Inside the hollow stainless rotor shaft of a linear actuator, a nut turns and drives a greased steel screw along its axis. The screw is Tr8x4, with two right-hand starts at 2 mm pitch, an outside of 8 mm, a pitch diameter of 6.85 mm and a core of 5.5 mm. The nut enters the shaft through a 10.1 mm mouth and is held in a 10 H7 bore, 20 mm long, that ends at a shoulder open to 8.8 mm. It must pass 250 N in both directions and turn at up to 750 rpm. Axial play should stay under 0.1 mm at nominal sizes, also when the rotor is hot. The need is 20,000 a year.

The nut slides under load in a hot rotor. Phosphor bronze runs well on greased steel and expands about as much as the stainless shaft, so the press fit keeps its grip. It is turned from bar, with thread and outside cut in one chucking so that they run true.

At 20 mm it fills the bore. With 1.2 mm chamfers at both ends, 8.8 pitches carry, each with π/4 × (8² − 6²) = 22 mm². At 250 N that is 1.3 MPa.

The thread's pitch diameter is 7.15 mm, which gives (7.15 − 6.85) × tan 15° = 0.08 mm of axial play. Its minor and major diameters, 6 and 8.5 mm, clear the screw by 0.25 mm a side, so only the flanks touch.

The outside is 10.04 h6, 0.014 to 0.04 mm tight in the bore. The shoulder stops it one way, and the press fit alone holds it the other. Short tapers at both ends start the pressing.

The part in FreeCAD (millimetres):

```python
"""Nut. A bronze sleeve, which grows with heat as the screw and the shaft do."""

import FreeCAD as App
import Part
from FreeCAD import Vector
from math import radians, tan

front_l = 9
stack_l = 21
shaft_bore = 10
nut_d, nut_l = shaft_bore + 0.04, 20  # h6, pressed into the shaft's H7 bore
nut_y = front_l + (stack_l - nut_l) / 2
nut_lead, nut_lead_l = 0.15, 0.5
screw_d = 8
screw_y = -139
pitch, starts, flank = 2, 2, 15
lead = pitch * starts
pitch_d = screw_d - pitch / 2
nut_pitch_d = 7.15
nut_minor, nut_major, nut_chamfer = 6, 8.5, 1.2
nut_phase = (screw_y - nut_y + pitch / 2) % pitch


def slope(angle):
    return tan(radians(angle))


def outline(points):
    """A closed wire through points of (diameter, z) on the XZ plane."""
    corners = [Vector(d / 2, 0, z) for d, z in points]
    return Part.makePolygon(corners + corners[:1])


def turned(points):
    """Revolves an outline of (diameter, z) about z."""
    return Part.Face(outline(points)).revolve(Vector(0, 0, 0), Vector(0, 0, 1), 360)


def thread_groove(open_d, root_d, middle_d, phase, length):
    """A trapezoidal groove that is half a pitch wide on middle_d, from z = phase on the x axis up over length."""
    way = 1 if open_d > root_d else -1
    half = lambda d: pitch / 4 + way * (d - middle_d) / 2 * slope(flank)
    path = Part.makeLongHelix(lead, length, pitch_d / 2, 0)
    path.translate(Vector(0, 0, phase))
    profile = outline([(d, phase + side * half(d)) for d, side in ((open_d, -1), (root_d, -1), (root_d, 1), (open_d, 1))])
    return path.makePipeShell([profile], True, True)


grooves = [thread_groove(nut_minor - 0.4, nut_major, nut_pitch_d, nut_phase - lead + k * pitch, nut_l + lead)
           for k in range(starts)]
mouth_d, end_d = nut_minor + 2 * nut_chamfer, nut_d - 2 * nut_lead
nut = turned([(mouth_d, 0), (end_d, 0), (nut_d, nut_lead_l), (nut_d, nut_l - nut_lead_l), (end_d, nut_l), (mouth_d, nut_l),
              (nut_minor, nut_l - nut_chamfer), (nut_minor, nut_chamfer)])

result = nut.cut(grooves)
Part.show(result)
```
